Closes the right side of a delivery vehicle below its locker. Datum: x forward from the rear axle, z up from the ground; the outer face lies 405 mm from the middle.

- Neighbours: locker edge at z 590, rear cover level with x −408, nose cover from x 916.
- Wheels: radius 230, at x 0 and 900, z 230, moving 35 mm up and down; the front ones steer by 30°. The tyres stand out to 420 mm. The nose carries on the front wheel's opening with a radius of 282 about x 893, z 248.
- The battery, 220 mm wide and up to z 412, comes out at x 437, and so does the tray of electrics over it, 218 mm wide and up to z 496. A hatch covers that opening with M5 screws, which go through this panel into the frame, at x 313 and 561, z 238 and 478.
- Two 18 mm sensors at x −324 and 434, z 568, each with M3 screws 19 mm to either side.
- Fixing: brackets glued to the panel's inner face, three screwed under the frame at x −365, 530 and 893, and one screwed to the rear cover at z 300.
- Knocks, stones, frost and sun. 20 a year.

A panel 1.3 m long with raised shapes, 20 times a year, suits vacuum forming: one tool, no press. I use 3 mm ABS, which takes knocks, and paint it against the sun. A router then trims the outline and cuts the openings.

It runs from z 190 to 589, 1 mm under the locker. Both wheel openings have a radius of 282, the rear one about x −17, z 248. At rest the tyre keeps 35 mm at its closest.

The battery's opening is 224 mm wide, 2 mm more on each side than the battery, and reaches up to z 522, 26 mm over the electrics. It is open at the bottom, so the battery slides out over no sill.

That leaves strips of only about 60 mm over the wheels and beside the hatch. A lip raised by 10 mm round each wheel opening stiffens them, with sloping banks so that the sheet leaves the tool. Six low ribs, 3 mm high, stiffen the rest. The sensors' holes are 18.3 mm.

The part in build123d (millimetres):

```python
"""Right skirt."""

import math
from functools import cache
from build123d import *

HALF_WIDTH = 405
BOX_REAR, BOX_FRONT, BOX_BOTTOM = -408, 915, 590
SEAM = 1  # round each formed cover
SIDES = (-1, 1)  # right, left
CLEAR = {3: 3.4, 4: 4.5, 5: 5.5, 6: 6.6, 8: 9, 10: 11, 12: 13}  # ISO 273 clearance holes


def contour(corners, grow=0.0):
    """A face through corners (x, y) or (x, y, radius), counter-clockwise, moved outward by grow."""
    points, arcs = [Vector(*c[:2]) for c in corners], []
    for k, corner in enumerate(corners):
        before, after = (points[k] - points[k - 1]).normalized(), (points[(k + 1) % len(points)] - points[k]).normalized()
        turn = math.atan2(before.cross(after).Z, before.dot(after))
        out = Vector(before.Y + after.Y, -before.X - after.X).normalized()
        at = points[k] + out * grow / math.cos(turn / 2)
        radius = corner[2] + grow * math.copysign(1, turn) if len(corner) > 2 and corner[2] else 0
        reach = radius * abs(math.tan(turn / 2))
        arcs.append((at - before * reach, at - out * math.copysign(radius, turn) * (1 / math.cos(turn / 2) - 1), at + after * reach))
    edges = []
    for k, (start, middle, end) in enumerate(arcs):
        if (start - arcs[k - 1][2]).length > 1e-6:
            edges.append(Edge.make_line(arcs[k - 1][2], start))
        if (end - start).length > 1e-6:
            edges.append(Edge.make_three_point_arc(start, middle, end))
    return Face(Wire(edges))


def oblong(x0, y0, x1, y1, radius=0):
    return [(x0, y0, radius), (x1, y0, radius), (x1, y1, radius), (x0, y1, radius)]


def pad(corners, z0, z1, plane=Plane.XY, mode=Mode.ADD):
    """Extrudes an outline from z0 to z1 over the plane."""
    extrude(plane.offset(z0) * contour(corners), amount=z1 - z0, dir=plane.z_dir, mode=mode)


def pocket(corners, z0, z1, plane=Plane.XY):
    pad(corners, z0, z1, plane, Mode.SUBTRACT)


def emboss(plane, corners, rise, inset=0, bank=15, floor=0, root=1):
    """The body of a rib (rise over 0) or a recess in a formed skin, with its crest inside corners. Its banks slope by bank degrees, high ones twice as much between eased ends, and run on by root past the floor. inset gives the skin's inner face."""
    way, ease = math.copysign(1, rise), 1.5
    bands = [(bank, abs(rise) + root)] if abs(rise) < 6 or bank > 30 else [(bank, ease), (2 * bank, abs(rise) - 2 * ease), (bank, ease + 1), (2 * bank, root)]
    slopes, grow, depth, sections = [0, *[math.radians(slope) for slope, _ in bands]], 0, 0, []
    for before, after, (_, drop) in zip(slopes, [*slopes[1:], slopes[-1]], [*bands, (0, 0)]):
        mitre, lean = inset / math.cos((after - before) / 2), (after + before) / 2
        sections.append(plane.offset(floor + rise - way * depth - mitre * math.cos(lean)) * contour(corners, grow - way * mitre * math.sin(lean)).outer_wire())
        grow, depth = grow + drop / math.tan(after), depth + drop
    return Solid.make_loft(sections, ruled=True)


def drills(rows, reach, taper=0):
    """The cutters for rows of (plane, places, diameter), each reaching to both sides of its plane."""
    cutter = lambda r, start: Solid.make_cone(r - taper, r + taper, 2 * reach, start) if taper else Solid.make_cylinder(r, 2 * reach, start)
    return [cutter(d / 2, Plane(plane.location * Pos(x, y, -reach))) for plane, places, d in rows for x, y in places]


def facing(origin, normal, up=(0, 0, 1)):
    """A plane that looks along normal, with its Y axis as near up as it can be."""
    return Plane(origin, x_dir=Vector(up).cross(Vector(normal)).normalized(), z_dir=normal)


SKIN = 3
ARCH_X, ARCH_Z, ARCH_R = (-17, 893), 248, 282
LIP_R, LIP_RISE = 290, 10
SENSOR_D = 18
HOLDER_SCREWS = [(side * 19, 0) for side in SIDES]  # beside each round sensor
SKIRT_BOTTOM, FOOT_TOP = 190, 212
HATCH_X = 437
HATCH_HALF = 140
HATCH_TOP = 533
HATCH_LAP = 28
HATCH_SCREWS = [(side * 124, z) for side in SIDES for z in (238, 478)]
SKIRT_SENSORS = [(-324, 568), (434, 568)]
SKIRT_RIBS = [(596, 646, 508), (596, 612, 442), (228, 278, 508), (262, 278, 442), (-390, -312, 495), (-390, -350, 425)]
RIGHT_SIDE = facing((0, -HALF_WIDTH, 0), (0, -1, 0))


def arch(x, radius):
    return [(x - radius, 100), (x + radius, 100), (x + radius, ARCH_Z + radius, radius), (x - radius, ARCH_Z + radius, radius)]


def hatch_outline(less=0, x=0):
    return [(x - HATCH_HALF + less, 100), (x + HATCH_HALF - less, 100), (x + HATCH_HALF - less, HATCH_TOP - min(less, 11), 22), (x - HATCH_HALF + less, HATCH_TOP - min(less, 11), 22)]


def panel_form(plane, corners, inset, ribs, recesses):
    """A flat formed panel as a slab under its outer face, or under its inner one."""
    with BuildPart() as form:
        pad(corners, -14, -inset, plane)
        add(ribs)
        if recesses:
            add(recesses, mode=Mode.SUBTRACT)
    return form.part


def trimmed(form, plane, corners, openings, rows):
    """The skin between a form's outer and inner face, trimmed, routed and drilled."""
    outer, inner = form(0), form(SKIN)
    with BuildPart() as panel:
        add(outer)
        pad(corners, -13, 40, plane, Mode.INTERSECT)
        add(inner, mode=Mode.SUBTRACT)
        for opening in openings:
            pocket(opening, -20, 40, plane)
        add(drills(rows, 20), mode=Mode.SUBTRACT)
    return panel.part


@cache
def skirt_form(inset):
    ribs = [emboss(RIGHT_SIDE, arch(x, LIP_R), LIP_RISE, inset) for x in ARCH_X]
    ribs.append(emboss(RIGHT_SIDE, oblong(BOX_REAR - 20, 150, ARCH_X[0] - ARCH_R, FOOT_TOP - 10, 4), LIP_RISE, inset))
    ribs += [emboss(RIGHT_SIDE, oblong(x0, z - 12, x1, z + 12, 7), 3, inset) for x0, x1, z in SKIRT_RIBS]
    return panel_form(RIGHT_SIDE, oblong(BOX_REAR - 60, 60, ARCH_X[1] + 340, BOX_BOTTOM + 40), inset, ribs, [])


SKIRT_OPENINGS = [*[arch(x, ARCH_R) for x in ARCH_X], hatch_outline(HATCH_LAP, HATCH_X)]
SKIRT_HOLES = [(RIGHT_SIDE, SKIRT_SENSORS, SENSOR_D + 0.3), (RIGHT_SIDE, [(x + u, z + v) for x, z in SKIRT_SENSORS for u, v in HOLDER_SCREWS], CLEAR[3]),
               (RIGHT_SIDE, [(HATCH_X + x, z) for x, z in HATCH_SCREWS], CLEAR[6])]


@cache
def make_right_skirt():
    return trimmed(skirt_form, RIGHT_SIDE, oblong(BOX_REAR, SKIRT_BOTTOM, BOX_FRONT, BOX_BOTTOM - SEAM), SKIRT_OPENINGS, SKIRT_HOLES)


result = make_right_skirt()
```
